- Sits on the hollow shaft of a gimbal joint, between the inner rings of two 688 ball bearings, and passes the shaft nut's clamping force from one ring to the other.
- Shaft: 8 mm. The rings' facing sides are 4 mm apart, and each inner ring is 10.6 mm across.
- A wave spring with a 13.5 mm inside diameter lies round it, pushes on the outer rings and must not rub.
- The joint turns at up to 120°/s and has to feel free, without tight spots.
- 1,500 a year.

What counts is that the two faces are parallel: a leaning face would cock an inner ring under the nut and give the joint a tight spot. So the ring is turned, drilled and parted from 6061 bar, then faced to its length of 4 mm in a second step.

The outside is 10 mm. That bears on most of the inner ring's side but stays within its 10.6 mm, so it cannot touch a shield or the outer ring. It also leaves 1.75 mm all round to the spring. The 8.1 mm bore slides over the shaft without locating on it, as the bearings do that.

A section of 27 mm² in aluminium is ample for the shaft nut's clamping force, and steel would only add weight to a part that the gimbal has to carry.

CAD program (OpenSCAD, mm):

```openscad
// Joint spacer.

$fn = 96;

JOINT_STATOR_Z = -9.5;
JOINT_SHIM_Z = 4.5;
JOINT_BEARINGS = [JOINT_STATOR_Z, JOINT_SHIM_Z - 5];
JOINT_SPACER_Z = JOINT_BEARINGS[0] + 5;
JOINT_SPACER_L = JOINT_BEARINGS[1] - JOINT_SPACER_Z;
JOINT_SPACER = [[[10, 0], [10, JOINT_SPACER_L]], [[8.1, 0], [8.1, JOINT_SPACER_L]]];  // between the inner rings

module turned(outside, inside) {
    rotate_extrude()
        polygon([
            for (p = outside) [p[0] / 2, p[1]],
            for (i = [len(inside) - 1 : -1 : 0]) [inside[i][0] / 2, inside[i][1]]
        ]);
}

turned(JOINT_SPACER[0], JOINT_SPACER[1]);
```
